At the bottom of a drone's gimbal post sits the roll motor, and this part holds it. Datum: the motor's axis, at its mounting face. The motor, 46 mm across, lies behind that face. It takes four M3 screws from the front on a 25 mm circle, at 45° to the vertical, and its 5 mm shaft with a 7 mm clip comes out forward.

The post is two upright plates with inner faces 20 mm apart and lower ends 33 mm above the axis. Each has two M3 screws 40 mm above the axis, 0.5 and 11.5 mm behind the face.

The shaft carries 0.45 kg, centred 85 mm ahead. Design for 3 g. We need 400 a year.

At 3 g the camera side weighs 13 N, and 85 mm ahead that bends the part with 1.1 N m. I make it in one piece from 6061 aluminium, milled and anodised, because a joint between motor and post would add play to the picture.

The motor seats on a plate 4 mm thick with a round lower end of 17 mm radius. A 10 mm hole clears the shaft and its clip. Above the motor the plate narrows to 20 mm to enter the post. That neck is the weakest section: 1,100 / 53 mm³ = 21 MPa.

The 3.2 mm fillets at the neck's root decide how high the sloping shoulders may come. If the shoulders met the neck 32 mm above the axis, the fillets would run up to 33.9 mm; the lower edge of each post plate would foul one by 0.12 mm and the plate couldn't lie flat. At 31 mm only 0.1 mm would be left, which play in the screw holes and the milling can use up. So the shoulders meet the neck at 30 mm, and the fillets end at 31.9 mm, 1.1 mm below the plates.

Behind the neck a block 8 mm high runs back over the motor, 13 mm clear of it. With the plate it is 20 mm deep, which gives both screws on each side metal to bite in. Those threads are drilled from the sides in a jig.

CAD program (build123d, mm):

```python
"""Post foot. The roll motor sits on z = 0; y is up."""

from math import cos, radians, sin
from build123d import *

CLEAR = 3.2
PITCH = {2: 0.4, 3: 0.5, 4: 0.7}
CUTTER_R = 3.2  # inside corners of milled pieces
MOTOR_PCD = 25
GIMBAL_Z = -188
POST_GAP = 20
POST_DEEP = 20
POST_SCREW = 5.5
POST_FOOT_Z = -148
MOTOR_SEAT = 4
ON = (Align.CENTER, Align.CENTER, Align.MIN)
CUT = Mode.SUBTRACT
SIDES = (1, -1)


def polar(start, length, angle):
    return start[0] + length * cos(radians(angle)), start[1] + length * sin(radians(angle))


def grid(wide, deep, x=0, y=0):
    return [(x + i * wide / 2, y + j * deep / 2) for i in SIDES for j in SIDES]


def both_hands(half):
    """An outline from its half at +x."""
    return half + [(-x, y) for x, y in reversed(half)]


MOTOR_HOLES = [polar((0, 0), MOTOR_PCD / 2, 45 + 90 * k) for k in range(4)]


def boss(at, along, d, length, mode=Mode.ADD):
    with Locations(Plane(at, z_dir=along)):
        Cylinder(d / 2, length, align=ON, mode=mode)


def bore(at, along, d, depth):
    boss(at, along, d, depth, CUT)


def tap(at, along, depth, d=3, beyond=2):
    """A tapped hole, with its core drilled on beyond the thread."""
    bore(at, along, d, depth)
    bore(at, along, d - PITCH[d], depth + beyond)


def block(x, y, z, mode=Mode.ADD):
    """A box between pairs of coordinates."""
    with Locations((sum(x) / 2, sum(y) / 2, sum(z) / 2)):
        Box(abs(x[1] - x[0]), abs(y[1] - y[0]), abs(z[1] - z[0]), mode=mode)


def outline(points, radius=0, inside=0):
    """A face through the points, with its corners rounded; inside corners may take a larger radius, for the cutter."""
    if sum(a[0] * b[1] - b[0] * a[1] for a, b in zip(points, points[1:] + points[:1])) < 0:
        points = points[::-1]
    face = Face(Wire.make_polygon(points))
    for a, b, c in zip(points[-1:] + points[:-1], points, points[1:] + points[:1]):
        hollow = (b[0] - a[0]) * (c[1] - b[1]) < (b[1] - a[1]) * (c[0] - b[0])
        if size := max(radius, inside * hollow):
            face = face.fillet_2d(size, [face.vertices().sort_by_distance(b)[0]])
    return face


def holes(points, d=CLEAR):
    with Locations(*points):
        Circle(d / 2, mode=CUT)


screws = POST_FOOT_Z - GIMBAL_Z
with BuildPart() as part:
    with BuildSketch():
        Circle(17)
        add(outline(both_hands([(17, 0), (17, screws - 14), (POST_GAP / 2, screws - 10), (POST_GAP / 2, screws + 4)]), 0, CUTTER_R))  # the neck's fillets end below the post's plates
        holes(MOTOR_HOLES)
        holes([(0, 0)], 10)
    extrude(amount=-MOTOR_SEAT)
    block((-POST_GAP / 2, POST_GAP / 2), (screws - 4, screws + 4), (0, POST_DEEP - MOTOR_SEAT))
    for x, z in grid(POST_GAP, 2 * POST_SCREW, 0, POST_DEEP / 2 - MOTOR_SEAT):
        tap((x, screws, z), (-x, 0, 0), 7, beyond=3)

result = part.part
```
